- Fixed axle for the middle wheel of a three-wheel gear row in a robot's wrist.
- Datum: the machined face of an aluminium cheek; distances are outward.
- Cheek: 25 H7 blind bore, 20 mm deep. The pin stands out from this side only.
- Wheel bearing: ball bearing 20 × 47 × 14, from 34.5 to 48.5 mm. Its inner ring, about 29 mm across, must be held both ways.
- A cover closes the gear room, its inner face at 55.8 mm.
- Load: the two neighbours push the wheel the same way, 1,270 N together at the motor's peak, in either direction.
- Oil splash.
- Yearly need: 400.

The pin is a short cantilever, so it should be stiff between cheek and bearing; a leaning wheel wears its teeth at one edge. I turn it from C45 with a 32 mm body for the first 26.5 mm. Its shoulder also seats flat on the cheek.

The next 8 mm are 26 mm across. That makes a shoulder for the inner ring, where 32 mm would reach past it. The bearing seat is ground to 20 mm, and a circlip in a 1.3 mm groove holds the ring from outside.

In the cheek, 18 mm of the pin are ground to 25.04 mm for a press fit. The load acts about 42 mm from there: 1,270 × 42 = 53 N·m, or 35 MPa on 25 mm.

A press fit in aluminium might creep. The pin's nose ends at 54 mm, 1.8 mm short of the cover, so it can never leave its bore.

The part in build123d (millimetres):

```python
"""Idler pin. z runs from its nose toward the cheek, whose face lies at z = 54."""

import math
from typing import NamedTuple
from build123d import *

STOCK = 3
LEAD_IN = 0.8
BACK_CHAMFER_ANGLE = 30  # to the bore's axis
PITCH = {3: 0.5, 4: 0.7, 5: 0.8, 6: 1, 8: 1.25, 10: 1.5, 12: 1.75, 14: 1.5, 16: 2, 20: 1.5, 24: 3, 36: 3}
DRILL_POINT = 118


def outline(points):
    """A closed outline through (x, y) or (x, y, corner radius)."""
    if sum(a[0] * b[1] - a[1] * b[0] for a, b in zip(points, [*points[1:], points[0]])) < 0:
        points = points[::-1]
    ends, edges = [], []
    for before, here, after in zip([points[-1], *points], points, [*points[1:], points[0]]):
        p = Vector(here[:2])
        a, b = (Vector(before[:2]) - p).normalized(), (Vector(after[:2]) - p).normalized()
        r, half = (here[2] if len(here) > 2 else 0), math.radians(a.get_angle(b)) / 2
        ends.append((p + a * (r / math.tan(half)), p + b * (r / math.tan(half))))
        if r:
            edges.append(Edge.make_three_point_arc(ends[-1][0], p + (a + b).normalized() * (r / math.sin(half) - r), ends[-1][1]))
    edges += [Edge.make_line(a[1], b[0]) for a, b in zip(ends, [*ends[1:], ends[0]]) if (a[1] - b[0]).length > 1e-6]
    return Face(Wire(edges))


def oblong(x0, x1, y0, y1, r=0):
    return outline([(x0, y0, r), (x1, y0, r), (x1, y1, r), (x0, y1, r)])


def disc(d, about=(0, 0)):
    return Face(Wire.make_circle(d / 2, Plane((*about, 0))))


def prism(face, place, height):
    with BuildPart() as body:
        extrude(face, amount=height, dir=(0, 0, 1))
    return place * body.part


def spun(profile, place=Pos(), arc=360):
    """A body of revolution about z through (radius, z) or (radius, z, corner radius)."""
    with BuildPart() as body:
        revolve(Plane.XZ * outline(profile), Axis.Z, arc)
    return place * body.part


class Drilled(NamedTuple):
    places: list
    d: float
    depth: float

    def tool(self):
        r = self.d / 2
        return spun([(0, 1), (r, 1), (r, -self.depth), (0, -self.depth - tip(self.d))])


class Reamed(NamedTuple):
    places: list
    d: float
    depth: float
    core = property(lambda self: round(20 * (self.d - 0.2)) / 20)  # a stock drill
    drilled = property(lambda self: self.depth + 0.5)

    def tool(self):
        return stepped_hole(self)


class Tapped(NamedTuple):
    places: list
    d: float
    depth: float
    core = property(lambda self: self.d - PITCH[self.d])
    drilled = property(lambda self: self.depth + 2 * PITCH[self.d])

    def tool(self):
        return stepped_hole(self)


class Bored(NamedTuple):
    """An H7 seat with a lead-in, opened out from a hole of diameter core."""
    places: list
    d: float
    depth: float
    core: float = 0

    def tool(self):
        r = self.d / 2
        return spun([(0, 0.5), (r + LEAD_IN + 0.5, 0.5), (r, -LEAD_IN), (r, -self.depth), (0, -self.depth)])


class Faced(NamedTuple):
    """A round or ring-shaped face, cleared to a height above it. What stands inside the ring stays."""
    places: list
    d: float
    inner: float = 0
    height: float = STOCK + 1

    def tool(self):
        return spun([(self.inner / 2, 0), (self.d / 2, 0), (self.d / 2, self.height), (self.inner / 2, self.height)])


class Milled(NamedTuple):
    """An oblong face or pocket floor, cleared to a height above it."""
    places: list
    w: float
    h: float
    height: float = STOCK + 1
    r: float = 10

    def tool(self):
        return prism(oblong(-self.w / 2, self.w / 2, -self.h / 2, self.h / 2, self.r), Pos(), self.height)


class Undercut(NamedTuple):
    """A groove or back face that a disc cutter reaches through a bore; it begins at a depth."""
    places: list
    d: float
    depth: float
    width: float
    bore: float

    def tool(self):
        return prism(disc(self.d), Pos(0, 0, -self.depth - self.width), self.width)


class BackChamfer(NamedTuple):
    """The lead-in for an O-ring that enters a bore at its far end, which lies at a depth; a dovetail cutter reaches it through the bore."""
    places: list
    d: float
    depth: float

    def tool(self):
        r, rise = self.d / 2, LEAD_IN / math.tan(math.radians(BACK_CHAMFER_ANGLE))
        return spun([(0, 2 * rise - self.depth), (r - LEAD_IN, 2 * rise - self.depth), (r + 2 * LEAD_IN, -rise - self.depth), (0, -rise - self.depth)])


def tight(d):
    """A ground shaft for a press fit in an H7 bore: larger by twice that bore's tolerance."""
    return d + (0.04 if d <= 30 else 0.05 if d <= 50 else 0.06 if d <= 80 else 0.07)


def tip(d):
    return d / 2 / math.tan(math.radians(DRILL_POINT / 2))


def stepped_hole(hole):
    r, c = hole.d / 2, hole.core / 2
    return spun([(0, 1), (r, 1), (r, -hole.depth), (c, -hole.depth), (c, -hole.drilled), (0, -hole.drilled - tip(hole.core))])


def machine(features):
    """Cuts the features out of the part that is being built."""
    for kinds in ((Faced, Milled, Undercut), Bored, BackChamfer, (Drilled, Reamed, Tapped)):
        tools = [(f.places, f.tool()) for f in features if isinstance(f, kinds)]
        if tools:
            add([place * tool for places, tool in tools for place in places], mode=Mode.SUBTRACT, clean=False)


class Turned(NamedTuple):
    """Steps (diameter, length) along z from 0, outside and inside. Threads: {step: pitch}, each with a round relief at its shoulder."""
    outside: list
    inside: list = []
    threads: dict = {}
    grooves: list = []  # for circlips: diameter of the seat, of the groove, from z, width
    tapers: dict = {}  # {step: [(diameter, distance from its shoulder), ...]}, in place of a sharp corner
    length = property(lambda self: sum(n for _, n in self.outside))

    def contour(self, inner=False):
        """(radius, z) of one side, with a lead-in at every edge."""
        steps, sign, z, points = self.inside if inner else self.outside, -1 if inner else 1, 0, []
        for k, (d, n) in enumerate(steps):
            drops = [sign * (d - steps[j][0]) / 2 if 0 <= j < len(steps) else d for j in (k - 1, k + 1)]
            low, high = (min(LEAD_IN, drop / 2) for drop in drops)
            foot = [(across / 2, z + along) for across, along in self.tapers.get(k, [(d, 0)])]
            points += [(d / 2 - sign * low, z), (d / 2, z + low)] if low > 0 else foot
            z += n
            points += [(d / 2, z - high), (d / 2 - sign * high, z)] if high > 0 else [(d / 2, z)]
        return points or [(0, 0), (0, self.length)]

    def reliefs(self):
        """(root diameter, from z, to z) of each thread's relief."""
        for k, pitch in self.threads.items():
            d, n = self.outside[k]
            start = sum(n for _, n in self.outside[:k]) + (0 if k and self.outside[k - 1][0] > d else n - 2 * pitch)
            yield d - 1.5 * pitch, start, start + 2 * pitch

    def solid(self):
        with BuildPart() as body:
            add(spun(self.contour() + self.contour(inner=True)[::-1]))
            for d, z0, z1 in self.reliefs():
                add(spun([(d / 2, z0, (z1 - z0) / 2), (d, z0), (d, z1), (d / 2, z1, (z1 - z0) / 2)]), mode=Mode.SUBTRACT)
            for *diameters, z, width in self.grooves:
                seat, root = (d / 2 for d in diameters)
                add(spun([(root, z), (2 * seat - root, z), (2 * seat - root, z + width), (root, z + width)]), mode=Mode.SUBTRACT)
        return body.part


class Bearing(NamedTuple):
    name: str
    bore: float
    d: float
    width: float
    grams: float
    shaft = property(lambda self: self.bore + (0.025 if self.bore > 100 else 0.012))  # m5, k5
    seat = property(lambda self: self.d - 0.02)  # N7


IDLER_BEARING = Bearing("ball bearing 6204", 20, 47, 14, 110)
IDLER_LIP, IDLER_NOSE = 1.5, 4  # the cover stands 1.8 mm before the pin's nose and keeps it in
IDLER_PIN = Turned([(IDLER_BEARING.shaft, IDLER_NOSE + IDLER_LIP + IDLER_BEARING.width), (26, 8), (32, 26.5), (tight(25), 18)], grooves=[(20, 19, IDLER_NOSE + IDLER_LIP - 1.3, 1.3)])  # DIN 471
blank = IDLER_PIN
cuts = ()

with BuildPart() as piece:
    add(blank.solid())
    machine(cuts)

result = piece.part
```
